We need 200 a year of the piece that joins a robot hand to its arm and takes the hand's cable. With z = 0 on the arm's tool face, it slips over a 38 mm spigot that stands from z = 4 to 15 on a 60 mm flange and has four radial M3 threads at z = 10, on the diagonals; at z = 22 it carries the palm frame, which has two M3 threads at x = ±8, y = 2, and the hand's 60 mm covers, 1.8 mm thick, begin at z = 16 and must be centred. A short M8 x 0.5 panel socket, 5 mm long behind its seat, points outward at z = 10, 105° from +x, and its four wires go up into the hand through a 4 mm bush; the hand holds 30 N at y = -35, z = 115, doubled when the arm stops hard, in dry rooms.

Nearly every face is round about one axis, so the cuff is turned from 6061 bar, then drilled.

It is 60 mm outside, flush with the flange, and bored 38 mm for the spigot. That leaves an 11 mm wall, thick enough to take the M8 socket from outside and still leave room behind it. A 4 mm hole at 21.5 mm radius drops from the top face into that space, so the wires turn upward inside the wall and never cross the spigot.

In a hard stop 60 N give up to 60 x 0.111 = 6.6 N m at the screw row. The spigot takes this over its 11 mm length, and four countersunk M3 screws lock it.

The end is closed by a 3 mm floor with two holes for the palm frame's screws. Above z = 15.8 the outside steps down to 55.8 mm, so the covers slide over it and end flush.

CAD program (FreeCAD, mm):

```python
"""Wrist cuff."""

import math
import FreeCAD as App
import Part
from FreeCAD import Vector

LEAD_IN = 0.4
CLEARANCE = {2: 2.2, 2.5: 2.7, 3: 3.4, 4: 4.5, 5: 5.5, 6: 6.6}
SUNK_HEAD = 2.24  # ISO 10642, in thread diameters
DIAGONALS = (45, 135, 225, 315)
FLANGE_D = 60
TOOL_PORT_R = 29
ADAPTER_T = 4
SPIGOT_D = 38
CUFF_SCREW_Z = 10
CUFF_Z = 16
CUFF_FLOOR_Z = 19
CUFF_END_Z = 22
COVER_WALL = 1.8
FRAME_SCREWS = ((8, 2), (-8, 2))
HAND_SOCKET_ANGLE = 105
HAND_LEAD_R = 21.5
BUSH_D = 4
DOWN = Vector(0, 0, -1)
ENTRY = 1.5  # cutters start this far outside the face
EXIT = 0.3  # and run this far past the depth


def polar(r, angle, z=0):
    return Vector(r * math.cos(math.radians(angle)), r * math.sin(math.radians(angle)), z)


def bore(at, along, d, depth):
    """A round cutter that enters a face at `at`."""
    return Part.makeCylinder(d / 2, ENTRY + depth + EXIT, at - along * ENTRY, along)


def countersunk(at, along, size, depth):
    d, sink = CLEARANCE[size], round(SUNK_HEAD * size + 0.04, 1)
    head = Part.makeCone(sink / 2 + ENTRY, d / 2, ENTRY + (sink - d) / 2, at - along * ENTRY, along)
    return bore(at, along, d, depth).fuse(head)


def cuff_body():
    r, spigot, inner = FLANGE_D / 2, FLANGE_D / 2 - COVER_WALL - 0.3, SPIGOT_D / 2
    outline = [
        (0, CUFF_END_Z),
        (spigot - 1, CUFF_END_Z),
        (spigot, CUFF_END_Z - 1),
        (spigot, CUFF_Z - 0.2),
        (r, CUFF_Z - 0.2),
        (r, ADAPTER_T + LEAD_IN),
        (r - LEAD_IN, ADAPTER_T),
        (inner + LEAD_IN, ADAPTER_T),
        (inner, ADAPTER_T + LEAD_IN),
        (inner, CUFF_FLOOR_Z),
        (0, CUFF_FLOOR_Z),
        (0, CUFF_END_Z),
    ]
    profile = Part.Face(Part.makePolygon([Vector(x, 0, z) for x, z in outline]))
    return profile.revolve(Vector(0, 0, 0), Vector(0, 0, 1), 360)


def cuff_screw_holes():
    return [countersunk(polar(FLANGE_D / 2, a, CUFF_SCREW_Z), polar(-1, a), 3, (FLANGE_D - SPIGOT_D) / 2) for a in DIAGONALS]


def cuff_holes():
    r = FLANGE_D / 2
    socket, inward = polar(r, HAND_SOCKET_ANGLE, CUFF_SCREW_Z), polar(-1, HAND_SOCKET_ANGLE)
    holes = [bore(Vector(x, y, CUFF_END_Z), DOWN, CLEARANCE[3], CUFF_END_Z - CUFF_FLOOR_Z) for x, y in FRAME_SCREWS]
    holes += cuff_screw_holes()
    holes.append(bore(socket, inward, 8, r - SPIGOT_D / 2 + 0.3))
    holes.append(Part.makeCylinder(10.5 / 2, ENTRY + r - TOOL_PORT_R, socket - inward * ENTRY, inward))
    holes.append(bore(polar(HAND_LEAD_R, HAND_SOCKET_ANGLE, CUFF_END_Z), DOWN, BUSH_D, CUFF_END_Z - CUFF_SCREW_Z))
    return holes


cuff = cuff_body().cut(cuff_holes())

result = cuff
Part.show(result)
```
